In the feed tower of a film granulator an air ram packs loose film into a screw, 20 strokes a minute, 225 mm long, at 200 mm/s. Two hard-chromed 16 mm rods keep the ram straight. Each runs upright in one bush, which is this part.

From the top down, the bush finds a 12 mm plate with a reamed 22 mm hole, then a 10 mm roof with a cut 20 mm hole on the same axis. At the end of the down stroke a nut on the rod, 24 mm across flats, lands on the plate's upper face. The cylinder pushes with 1,180 N, shared by the two rods. Nothing may stand above the plate. Under the roof the ram rises to within 23 mm.

Expect film dust and little grease. We need 240 a year.

With little grease on a chromed rod, bronze is the safe partner, so the bush is turned from CuSn12 tube.

Its upper 12 mm measure 22.04 mm and are pressed into the plate. That closes the bore by about 0.04 mm. The bore is therefore made 16.1 mm, and the rod keeps about 0.06 mm of play.

Below, a 19 mm neck goes on through the roof and lengthens the guide from 12 to 22 mm. It has 0.5 mm of air all round, because the roof's hole is only cut and may lie slightly off the axis.

The step between the two diameters stands on the roof. When the nut lands it also strikes the bush, and a plain bush would be driven down out of its seat. The step bears on a ring of 67 mm², so half the cylinder's force makes 590 / 67 = 9 MPa. The knock adds to this and is to be tested.

The model, in build123d:

```python
"""Guide bush. Pressed into the cylinder's plate; its shoulder stands on the roof, and takes the knock of the rod's nut.
z is the height above the floor: the plate's upper face lies at 906, the roof's underside at 884."""

import math
from build123d import *

X, Y, Z = Vector(1, 0, 0), Vector(0, 1, 0), Vector(0, 0, 1)
CUT = Mode.SUBTRACT
ROOF_Z, RAM_PLATE_Z = (884, 894), (894, 906)
ROD_D = 16
BUSH_D, BUSH_NECK = 22, 19


def outline(points):
    """A face through (u, v) or (u, v, corner radius)."""
    corners = []
    for k, point in enumerate(points):
        here, before, after = (Vector(*p[:2]) for p in (point, points[k - 1], points[(k + 1) % len(points)]))
        if len(point) < 3 or not point[2]:
            corners.append((here, None, here))
            continue
        a, b = (before - here).normalized(), (after - here).normalized()
        half = math.acos(a.dot(b)) / 2
        reach = point[2] / math.tan(half)
        corners.append((here + a * reach, here + (a + b).normalized() * (point[2] / math.sin(half) - point[2]), here + b * reach))
    edges = []
    for (start, crown, end), following in zip(corners, corners[1:] + corners[:1]):
        if crown is not None:
            edges.append(Edge.make_three_point_arc(start, crown, end))
        if (following[0] - end).length > 1e-6:
            edges.append(Edge.make_line(end, following[0]))
    return Face(Wire(edges))


def turned(profile, axis="X", at=(0, 0, 0), mode=Mode.ADD):
    """Revolves a profile of (place along the axis, radius)."""
    along, out = {"X": (X, Y), "Y": (Y, Z), "Z": (Z, X)}[axis]
    revolve(outline(profile).moved(Plane(origin=at, x_dir=along, z_dir=along.cross(out)).location), Axis(at, along), mode=mode)


def stepped(start, *steps, lead=0):
    """The profile of a shaft from start: steps of (diameter, end), with a chamfer at both ends."""
    points, place = [], start
    for d, end in steps:
        points += [(place, d / 2), (end, d / 2)]
        place = end
    if lead:
        points = [(start, points[0][1] - lead), (start + lead, points[0][1]), *points[1:-1], (place - lead, points[-1][1]), (place, points[-1][1] - lead)]
    return [(start, 0), *points, (place, 0)]


def bored(start, *steps, lead=1):
    """The profile of a stepped bore, with a lead-in at both mouths."""
    _, (_, first), *between, (end, last), _ = stepped(start, *steps)
    return [(start, 0), (start, first + lead), (start + lead, first), *between, (end - lead, last), (end, last + lead), (end, 0)]


with BuildPart() as part:
    turned(stepped(ROOF_Z[0], (BUSH_NECK, ROOF_Z[1]), (BUSH_D + 0.04, RAM_PLATE_Z[1]), lead=0.5), "Z")
    turned(bored(ROOF_Z[0], (ROD_D + 0.1, RAM_PLATE_Z[1]), lead=0.5), "Z", mode=CUT)

result = part.part
```
